For a hanging outrunner motor: the shaft that joins the rotor to its bearings and takes the propeller nut.

- Depths from the mounting face, downward, mm. Nothing may stand above depth 0.
- Bearings, bore 4, at depths 3.6 to 7.6 and 9.8 to 13.8. Inner rings are 5.6 across; the shields outside them must not be touched. They slide on by hand.
- A 0.2 shim lies under the lower bearing.
- On top: an O-ring of 1 mm cord, a 0.5 washer and an M2 x 4 cap screw with a 2 mm head.
- Rotor bell: bore 5.00, depth 14.8 to 18, pressed on from below.
- Propeller hub 7 thick, then an M5 nut 5.8 high, tightened to a pull of 3 kN.
- Thrust 19 N upward, 28,000 rpm, outdoors.
- 1,200 a year.

One turned shaft does three jobs, so it has three diameters. The journal is 3.988 mm and slides into the bearings. The bell's seat is 5.04 mm, a 0.04 mm press that keeps the shaft from turning while the nut is driven. Below it an M5 stud stands 13.5 mm proud: hub and nut take 12.8.

Between journal and seat is a 7 mm collar. It carries the nut's pull on the bell and hands thrust to the shim. Its back slopes from 7 to 5.6 mm, so it meets only the inner ring and clears the shield. The collar's root sees 3000 / (π x 5.04 x 0.8) = 237 MPa in shear, and the stud 3000 / 14.2 = 211 MPa in tension. Hardened 420 stainless takes both, grinds well at the two fits and resists damp.

The top ends at depth 2.75. This squeezes the O-ring to 0.85 mm and leaves the screw head 0.25 mm under the face. The M2 thread is 5.4 mm deep.

The model, in CadQuery:

```python
"""Motor shaft."""

import cadquery as cq

TUBE_END = -13.8
BEARING_BORE = 4
RACE_D = 5.6
UPPER_BEARING = -3.6
JOURNAL_PLAY = 0.012
PRELOAD_ROOM = 0.85
SHAFT_END = UPPER_BEARING + PRELOAD_ROOM
BELL_ROOF = -14.8
PROP_SEAT = -18
SHIM_T = 0.2
SHAFT_D = 5
SHAFT_PROUD = 13.5
SHAFT_TAP = 5.4
SHAFT_PRESS = 0.04  # the seat in the bell holds the shaft against the lock nut's drag
FLANGE_D, FLANGE_RIM = 7, 0.6  # the shaft's collar bears the propeller nut's pull on the bell; its back slopes clear of the bearing's shield


def turned(*profile):
    """A solid of revolution about z from (radius, z) corners."""
    return cq.Workplane("XZ").polyline(profile).close().revolve(360, (0, 0, 0), (0, 1, 0))


journal, seat, stud, collar, tip = (BEARING_BORE - JOURNAL_PLAY) / 2, (SHAFT_D + SHAFT_PRESS) / 2, SHAFT_D / 2, TUBE_END - SHIM_T, PROP_SEAT - SHAFT_PROUD

result = turned(  # tapped M2 at the top, M5 for the propeller nut
    (0, tip), (stud - 0.5, tip), (stud, tip + 0.5), (stud, PROP_SEAT), (seat, PROP_SEAT + 0.3), (seat, BELL_ROOF), (FLANGE_D / 2, BELL_ROOF), (FLANGE_D / 2, BELL_ROOF + FLANGE_RIM),
    (RACE_D / 2, collar), (journal, collar), (journal, SHAFT_END - 0.3), (journal - 0.3, SHAFT_END), (1, SHAFT_END), (1, SHAFT_END - SHAFT_TAP),
    (0.8, SHAFT_END - SHAFT_TAP), (0.8, SHAFT_END - SHAFT_TAP - 1), (0, SHAFT_END - SHAFT_TAP - 1.5))
```
